- Cover for the back of a right-angle robot joint, over cables and electronics. It is the part of the arm that people see and touch.
- The joint's barrel is 95 across. Its rear rim is cut at 6 degrees to the square; the rim's centre is the datum, and the bore's axis the direction.
- Rim opening: 75 diameter.
- Four M3 threads, parallel to the axis, on an 83 circle at 45 degrees, about 8 deep.
- Room behind the datum: 17 mm.
- Carries no load from the arm, only knocks; indoor use up to 40 °C.
- Removed and refitted by dealers with a hex key.
- 3000 a year.

A cup that meets the barrel on a slant would be slow to machine. Moulded in PA6, it comes out finished, and the nylon takes knocks.

The cap ends 14.5 behind the datum, so its side is 9.5 high at one edge and 19.5 at the other. The wall is 2.5 throughout, with a 3.5 radius round the top edge. All draft runs along the bore, 1 degree outside, so the slanted rim needs no slide.

Four bosses, 10 across at the rim, carry the screws. Wells of 6.2 let the heads down to 3 mm above the rim, so M3 x 10 screws enter the housing by 7 wherever the slant puts them.

A ring rib ties the bosses together and runs 2 mm past the rim as the spigot, 74 across. It is about 1.2 thick there and 1.5 at its root, well under the 2.5 top, which limits sink marks on the visible face.

PA6 comes dry from the mould and swells by about 0.6% in indoor air. A spigot of 74.6 would grow by 0.45 and bind in the rim, where the 75 opening leaves it only 0.4. At 74 across it grows to 74.44, which leaves over 0.5 for moulding tolerance and warmth.

The screw holes move out too, by 0.25 each, and at 3.6 across they leave only 0.3 round an M3 screw. So the cap's bosses, holes and wells are moulded on an 82.7 circle. It swells to 83.2, which keeps each hole within 0.15 of its thread, dry or swollen.

The part in CadQuery (millimetres):

```python
"""T cap T95. z runs rearward along the bore, and the datum, the rim's centre, lies at z = 117."""

import math
import cadquery as cq

CLEAR, SINK = 3.4, 6  # M3, ISO metric
CORNERS = [45, 135, 225, 315]
OD, END, CAP, SLANT, OPENING = 95, 117, 131.5, 6, 75
CAP_PCD = OD - 12
CAP_ROUND = 3.5
CAP_DRAFT = 1
CAP_SPIGOT = 2
CAP_WALL = 2.5
CAP_PLAY = 1  # of the dry spigot in the rim; the PA6 takes 0.44 of it as it swells indoors
CAP_SWELL = 0.3  # by which the circle of the cap's holes is moulded under that of the threads
CAP_RIB, CAP_BOSS, CAP_SEAT, RIB_DRAFT = 1.2, 10, 3, 0.75  # the plastic cap's ring rib, its bosses, their floor, and the rib's draft


def polar(radius, angle):
    return radius * math.cos(math.radians(angle)), radius * math.sin(math.radians(angle))


def turned(corners):
    """A solid turned about z from the corners (diameter, z) of its outline."""
    return cq.Workplane("XZ").polyline([(d / 2, z) for d, z in corners]).close().revolve(360, (0, 0, 0), (0, 1, 0))


def before_rear_face(offset=0):
    """The room in front of the slanted rim"""
    slant = math.radians(SLANT)
    plane = cq.Plane(origin=(0, 0, END), xDir=(1, 0, 0), normal=(0, math.sin(slant), math.cos(slant)))
    return cq.Workplane(plane).workplane(offset=offset).rect(2 * OD, 2 * OD).extrude(-40)


def cap_places():
    """Mouths of the cap's screw holes, on a circle that swells to that of the threads."""
    return [(x, y, END - y * math.tan(math.radians(SLANT))) for x, y in (polar((CAP_PCD - CAP_SWELL) / 2, a) for a in CORNERS)]


def narrowed(d, length, draft):
    """A diameter after so much length of draft."""
    return d - 2 * length * math.tan(math.radians(draft))


def cap_cup(wall=0):
    """The plastic cap's outside or, with a wall, the room within; both reach past the slanted rim."""
    d, top, past = OD - 2 * wall, CAP - wall, 10
    cup = turned([(0, END - past), (narrowed(d, -past, CAP_DRAFT), END - past), (narrowed(d, top - END, CAP_DRAFT), top), (0, top)])
    return cup.faces(">Z").edges().fillet(CAP_ROUND - wall)


def cap_inside():
    """Four screw bosses, and the ring rib that ties them and ends as the cap's spigot"""
    top, tip, spigot = CAP - CAP_WALL / 2, END - 10, OPENING - CAP_PLAY
    bore = spigot - 2 * CAP_RIB
    inside = turned([(narrowed(spigot, END - tip, RIB_DRAFT), tip), (narrowed(spigot, END - top, RIB_DRAFT), top),
                     (narrowed(bore, top - END, RIB_DRAFT), top), (narrowed(bore, tip - END, RIB_DRAFT), tip)])
    inside = inside.cut(before_rear_face(-CAP_SPIGOT))
    for place in cap_places():
        high = top - place[2] + 1
        boss = turned([(0, -1), (CAP_BOSS, -1), (narrowed(CAP_BOSS, -high, CAP_DRAFT), high - 1), (0, high - 1)])
        inside = inside.union(boss.translate(place).cut(before_rear_face()))
    return inside


def cap_hole():
    """The well of a screw of the plastic cap"""
    well, clear, deep = SINK + 0.2, CLEAR + 0.2, CAP - END + 5
    return turned([(0, -1), (clear, -1), (narrowed(clear, -CAP_SEAT - 1, CAP_DRAFT), CAP_SEAT), (well, CAP_SEAT),
                   (narrowed(well, CAP_SEAT - deep, CAP_DRAFT), deep), (0, deep)])


def make_plastic_cap():
    cap = cap_cup().cut(cap_cup(CAP_WALL)).cut(before_rear_face()).union(cap_inside())
    for place in cap_places():
        cap = cap.cut(cap_hole().translate(place))
    return cap


result = make_plastic_cap()
```
